The upper half of a robot turns on a crossed roller bearing of 80 x 120 x 16 mm, and this part holds the bearing's outer ring on a 6 mm deck plate, with the bearing's lower face 14 mm above the plate. Centred on the bearing's axis, the plate has a 114.3 mm hole and eight M4 threads evenly spaced on a 133 mm circle, the nearest two 22.5 degrees to each side of the front; a 3 mm clamp ring, 108 mm inside and 146 mm outside, presses on the bearing from above, and a 90 mm hub turns below the bearing. It passes on a tilting moment of up to 35 N m, and 90 N from either of two rubber end stops, whose M6 screws stand on the same circle 171.5 degrees to each side of the front; yearly need 150, for indoor use.

A bearing seat, a shoulder and a centring spigot must all share one axis, so the part is turned in aluminium. A 114 mm spigot, 3 mm deep, drops into the plate's hole. The 120 mm seat ends on a ledge 6 mm wide, whose 108 mm bore leaves the hub 9 mm of room all round.

The seat is 15.9 mm deep for a 16 mm bearing. The bearing stands 0.1 mm proud, so the clamp ring presses on it and not on the housing.

The outside is 146 mm, which puts the 133 mm screw circle in the middle of the wall, with 4.25 mm of metal on each side of the 4.5 mm holes. Long screws run through the clamp ring and housing into the plate. The worst one sees 4 × 35 / (8 × 0.133) = 130 N from the tilting moment. Two M6 threads, 12 mm deep, take the end stops.

The model, in OpenSCAD:

```openscad
// Bearing housing, drawn in its place in the robot: z = 0 is the floor, 198 mm below the deck plate's top, and the front is +y.

$fn = 96;
eps = 0.3;

M4_CLEARANCE = 4.5;  // ISO 273 medium
M6 = 6;
M6_PITCH = 1;  // ISO metric coarse
LEAD_IN = 0.5;
CHASSIS_Z = 36;
CHASSIS_T = 3;
CHASSIS_TOP = CHASSIS_Z + CHASSIS_T;
PILLAR_L = 75;
MIDDLE_Z = CHASSIS_TOP + PILLAR_L;
MIDDLE_T = 3;
MIDDLE_TOP = MIDDLE_Z + MIDDLE_T;
UPPER_Z = MIDDLE_TOP + PILLAR_L;
PLATE_T = 6;
UPPER_TOP = UPPER_Z + PLATE_T;
SLEW_OD = 120;
SLEW_B = 16;
SLEW_Z = 212;
SLEW_TOP = SLEW_Z + SLEW_B;
HOUSING_TOP = SLEW_TOP - 0.1;  // the bearing stands proud, so that the clamp ring bears on it
HOUSING_D = 146;
HOUSING_BORE = 108;
HOUSING_PILOT = 114;
HOUSING_CIRCLE = 133;
TURRET_RANGE = 160;
BUFFER_PAST = 11.5;

module housing_ring() {
    rotate_extrude($fn = 360)
        polygon([
            // top outside
            [HOUSING_D / 2 - LEAD_IN, HOUSING_TOP],
            [HOUSING_D / 2, HOUSING_TOP - LEAD_IN],
            // low outside
            [HOUSING_D / 2, UPPER_TOP],
            [HOUSING_PILOT / 2, UPPER_TOP],
            [HOUSING_PILOT / 2, UPPER_TOP - 3 + LEAD_IN],
            [HOUSING_PILOT / 2 - LEAD_IN, UPPER_TOP - 3],
            // low inside
            [HOUSING_BORE / 2, UPPER_TOP - 3],
            // top inside
            [HOUSING_BORE / 2, SLEW_Z],
            [SLEW_OD / 2, SLEW_Z],
            [SLEW_OD / 2, HOUSING_TOP - LEAD_IN],
            [SLEW_OD / 2 + LEAD_IN, HOUSING_TOP]
        ]);
}

// Plain hole down from z = 0, open at both ends
module clear_hole(d, depth) {
    translate([0, 0, -depth - eps])
        cylinder(d = d, h = depth + 2 * eps);
}

// Blind tapped hole down from z = 0, with the drill's run-out and point
module tapped_hole(d, pitch, depth) {
    drill = d - pitch;
    drill_depth = depth + 3 * pitch;
    rotate_extrude()
        polygon([
            [0, eps],
            [d / 2, eps],
            [d / 2, -depth],
            [drill / 2, -depth],
            [drill / 2, -drill_depth],
            [0, -drill_depth - 0.3 * drill]
        ]);
}

difference() {
    housing_ring();

    // housing screws
    for (k = [0:7])
        rotate([0, 0, 22.5 + 360 * k / 8])
            translate([HOUSING_CIRCLE / 2, 0, SLEW_TOP])
                clear_hole(M4_CLEARANCE, SLEW_TOP - UPPER_TOP);

    // turret buffers
    for (way = [1, -1])
        rotate([0, 0, way * (TURRET_RANGE + BUFFER_PAST)])
            translate([0, HOUSING_CIRCLE / 2, SLEW_TOP])
                tapped_hole(M6, M6_PITCH, 12);
}
```
